Five lengthwise bars, each under a plastic cap, carry the belt on a food conveyor's sliding front section. Sizes are from the rear face of the front cross bar and down from the belt's running level.

- Cross bar: upright face, from about 17 to 56 mm down.
- Four 16 mm cross rods: 128, 368, 608 and 848 mm back, axes 48.4 mm down.
- Cap: from 39 to 879 mm back, 20 mm deep, with a 4 mm roof and a slot 5.3 mm wide. Its 5 mm rivets are 79 and 819 mm back, 13 mm down. In hot washing the cap grows by 1%.
- Ahead of the cap the belt slopes down at 11°.
- Two comb plates join them 11 mm behind the second and third rods' axes.
- One bar may take 200 N midway between rods.
- Crumbs must fall through; water up to 80 °C.
- 150 a year.

The cap's slot asks for something thin on edge, so each bar is laser-cut from 5 mm stainless 304 plate. 

Between rods the bar is 18 mm deep. A load of 200 N in the middle of 240 mm makes 200 x 240 / 4 = 12,000 N mm. Divided by 5 x 18² / 6 = 270 mm³, that is 44 N/mm². The rivet holes lie at mid-depth, where they cost little strength.

Only 22 mm wide feet reach down to the rods, which leaves the rest open for crumbs and the hose. Each foot ends in a round saddle 3 mm above the rod's axis, so the bar is set down from above and then welded.

The front rivet has a round hole and the rear one a slot 25.2 mm long. Over 740 mm the cap grows 7.4 mm, and the slot allows 10 mm either way.

Ahead of the cap, the top edge slopes at 11° with the belt.

CAD program (OpenSCAD, mm):

```openscad
// Support bar. Stands on edge, with a foot against the cross bar and a saddle on each carriage rod; the origin is on its top edge,
// 479 mm behind the cross bar's rear face and 4 mm below the belt's running level; x points to the rear, z up.

$fn = 96;

PLATE = 5;
SLIP = 0.2;  // play of a pin or spigot in a cut hole
CORNER = 3;  // radius of cut corners that hands meet
AXLE_D = 16;
BELT_TOP = 1150;
BELT_WIRE = 1.6;
BED_Z = BELT_TOP - BELT_WIRE;
CARRIAGE_RODS = [for (k = [0:3]) [-351 + 240 * k, 1100]];
CROSS_BAR_X = -485;
CROSS_BAR_T = 12;
CROSS_BAR_Z = 1112;
CAP_ROOF = 4;
CAP_FRONT = -440;
BAR_H = 18;
BAR_END = 400;
BAR_FOOT = [22, 30];
BAR_FOOT_RISE = 3;  // it ends so far above the axis of a carriage rod
CAP_PINS = [for (x = [-400, 340]) [x, BED_Z - 13]];
CAP_GROWTH = 10;  // between its rivets a cap grows by 7.4 at 80 C
CAP_PIN_D = 5;
NOSE_SLOPE = 11;

top = BED_Z - CAP_ROOF;
front = CROSS_BAR_X + CROSS_BAR_T / 2;
droop = (CAP_FRONT - front) * tan(NOSE_SLOPE);

// Stands a profile drawn in the machine's x and z upright, for a piece whose origin lies at (x, z).
module side_view(x = 0, z = 0) {
    translate([-x, 0, -z]) rotate([90, 0, 0]) children();
}

module bar() {
    polygon([
        [front, CROSS_BAR_Z],
        [CAP_FRONT, top - BAR_H],
        [BAR_END - CORNER, top - BAR_H],
        [BAR_END - CORNER, top],
        [CAP_FRONT, top],
        [front, top - droop]
    ]);
    // rounded end
    hull()
        for (z = [top - BAR_H + CORNER, top - CORNER])
            translate([BAR_END - CORNER, z]) circle(r = CORNER);
}

module outline() {
    difference() {
        union() {
            bar();
            for (p = CARRIAGE_RODS)
                translate([p[0] - BAR_FOOT[0] / 2, p[1] + BAR_FOOT_RISE]) square(BAR_FOOT);
        }
        for (p = CARRIAGE_RODS)
            translate(p) circle(d = AXLE_D);
        translate(CAP_PINS[0]) circle(d = CAP_PIN_D + SLIP);
        // the cap grows in hot water
        hull()
            for (dx = [-CAP_GROWTH, CAP_GROWTH])
                translate(CAP_PINS[1] + [dx, 0]) circle(d = CAP_PIN_D + SLIP);
    }
}

side_view(0, top)
    linear_extrude(height = PLATE, center = true)
        outline();
```
